This piece links the two crossed drives of a robot's shoulder: the pitch drive turns it, and it carries the roll drive. Measure along the roll axis from the roll drive's output face.

- Roll drive: its 82 mm flange seats at 36 mm; behind that its barrel is 66 mm across. Six M4 screws on a 74 mm circle come from the output side.
- Pitch drive: its axis crosses the roll axis at right angles, at 42.5 mm. Its output face lies 70 mm from the roll axis and has a 20 mm pilot bore, four M5 threads on a 34 mm circle and two 4 mm pin holes on that circle.
- A 5.2 mm cable comes in along the pitch axis, in a rubber sleeve 10.5 mm across, and turns rearward along the barrel.
- A drum cover is held from the rear by two M3 screws on the 74 mm circle, 60° either side of the direction away from the pitch drive.
- Torque about the pitch axis: 33 N m held, 82 N m peak.
- We need 100 a year.

Two faces at right angles have to stay true under 82 N m, so I mill the core from one block of 7075 rather than screw a ring to a foot.

The ring is a 10 mm plate, 82 mm across like the drive's flange, bored 66 mm and tapped for the six case screws and the two cover screws. A web 42 mm wide runs from it to the foot, with 9 mm fillets where it meets the round. The foot is 12 mm thick, 48 by 42 mm, just enough to surround the 34 mm screw circle.

A 2 mm spigot centres the foot in the output's pilot bore. That leaves a single pin to set the angle, so no second hole has to match the bought reducer's. The cable passes the foot through a 10.5 mm hole and then a slot of 21 by 14 mm in the web. The slot stops 4 mm short of the barrel's bore, so the ring stays closed.

The model, in CadQuery:

```python
"""Shoulder core."""

import cadquery as cq

PRESS = 0.02
SLIP = 0.03
LEAD_IN = 0.5
CLEAR = {2.5: 2.9, 3: 3.4, 4: 4.5, 5: 5.5, 6: 6.6, 8: 9, 10: 11}  # ISO 273 medium
BEARINGS = {"6800": (10, 19, 5), "6801": (12, 21, 5), "6802": (15, 24, 5), "6803": (17, 26, 5),
            "6804": (20, 32, 7), "6805": (25, 37, 7), "6807": (35, 47, 7), "6808": (40, 52, 7),
            "6702": (15, 21, 4), "6703": (17, 23, 4), "6704": (20, 27, 4), "6707": (35, 44, 5), "6708": (40, 50, 6)}
WAVE_WASHER = (0.25, 1, 0.2)  # strip, fitted height, how far it is drawn into what it presses


class Module:
    def __init__(
        self,
        case,  # diameter, length, bolt circle, screw, screws
        output,  # diameter, pilot bore, bolt circle, screw, screws, dowel
        motor,  # diameter, stack, length over windings, stator bore, rotor bore, bare rim
        bearings,  # rotor shaft's front, output shaft, rotor shaft's rear
        barrel,
        flange,
        brake_length,
        drive_length,
        bore,
    ):
        self.case, self.output, self.barrel, self.bore = case, output, barrel, bore
        length, journal, rear = case[1], BEARINGS[bearings[0]], BEARINGS[bearings[1]]
        wall_z = length - SPIGOT + journal[2] + 1.5
        stack_z = wall_z + END_GAP + (motor[2] - motor[1]) / 2
        rotor, shield_z = (stack_z - END_GAP, stack_z + motor[1] + END_GAP), wall_z + motor[2] + 2 * END_GAP
        tail = BEARINGS[bearings[2]][2] + WAVE_WASHER[1]
        brake_z = max(shield_z + SHIELD, rotor[1] + END_GAP + tail)
        cap_z = brake_z + brake_length + drive_length
        self.seat_z = length + flange
        self.length = cap_z + rear[2] + 1


SPIGOT = 2
END_GAP, SHIELD = 0.5, 1.5  # beside windings and rotor; the end shield's plate
M20 = Module((82, 33, 74, 4, 6), (58, 20, 34, 5, 4, 4), (60, 10, 19, 43, 33, 1.8), ("6804", "6802", "6704"), 66, 3, 8, 9, 12)
SHOULDER_NECK = 70  # from the shoulder's centre to the pitch module's output
CORE_PLATE = 10
SHOULDER_FOOT = 12
SHOULDER_CORE = (M20, M20, SHOULDER_NECK, SHOULDER_FOOT)


def pilot_boss(plane, d):
    """A spigot with its lead-in, for a bore of diameter d."""
    return cq.Workplane(plane).circle((d - SLIP) / 2).extrude(-SPIGOT).faces("<X").edges().chamfer(LEAD_IN)


def foot_frame(m, neck):
    """A core's foot: z runs from the next module's output face in toward the ring."""
    return cq.Plane(origin=(-neck, 0, (m.length + 1) / 2), xDir=(0, 0, 1), normal=(1, 0, 0))


def foot_half(neighbour):
    return neighbour.output[2] / 2 + 4


def core_port(neighbour):
    return neighbour.bore / 2 + 4.5


def core_web(m, neighbour, neck):
    arm = (
        cq.Workplane("XY", origin=(-neck / 2, 0, m.seat_z))
        .rect(neck, 2 * foot_half(neighbour))
        .extrude(CORE_PLATE)
    )
    return (
        cq.Workplane("XY", origin=(0, 0, m.seat_z))
        .circle(m.case[0] / 2)
        .extrude(CORE_PLATE)
        .union(arm)
        .edges("|Z")
        .filter(lambda e: 1 - neck < e.Center().x < 0)
        .fillet(9)
    )


def core_cable_way(m, wall):
    length = -wall - m.barrel / 2 - 4
    return (
        cq.Workplane("XY", origin=(wall + length / 2, 0, m.seat_z))
        .rect(length, 14)
        .extrude(CORE_PLATE)
        .edges("|Z")
        .fillet(6.5)
    )


def core_foot(neighbour, sole, foot):
    """The foot, with clearance holes for the screws into the neighbour's output, and a dowel hole."""
    half, bolt_r, screws = foot_half(neighbour), neighbour.output[2] / 2, neighbour.output[4]
    clearance = (
        cq.Workplane(sole)
        .polarArray(bolt_r, 180 / screws, 360, screws)
        .circle(CLEAR[neighbour.output[3]] / 2)
        .extrude(foot)
    )
    dowel = (
        cq.Workplane(sole)
        .center(bolt_r, 0)
        .circle((neighbour.output[5] - PRESS) / 2)
        .extrude(foot)
    )
    return (
        cq.Workplane(sole)
        .circle(half + 3)
        .extrude(foot)
        .intersect(cq.Workplane(sole).rect(100, 2 * half).extrude(foot))
        .cut(clearance)
        .cut(dowel)
    )


def make_core(m, neighbour, neck, foot):
    """A ring that holds module m, on a foot that is screwed to its neighbour's output."""
    sole, bolt_r = foot_frame(m, neck), m.case[2] / 2
    # The bore for the module's barrel, the threads for its case screws, and those for the cover's
    ring = (
        core_web(m, neighbour, neck)
        .cut(core_cable_way(m, foot - neck))
        .faces(">Z")
        .workplane(origin=(0, 0, 0))
        .hole(m.barrel)
        .polarArray(bolt_r, 180 / m.case[4], 360, m.case[4])
        .hole(m.case[3])
        .polarArray(bolt_r, -60, 120, 2)
        .hole(3)
    )
    port = (
        cq.Workplane(sole)
        .workplane(offset=-SPIGOT)
        .circle(core_port(neighbour) / 2)
        .extrude(foot + SPIGOT + 3)
    )
    return (
        ring
        .union(core_foot(neighbour, sole, foot))
        .union(pilot_boss(sole, neighbour.output[1]))
        .cut(port)
    )


result = make_core(*SHOULDER_CORE)
```
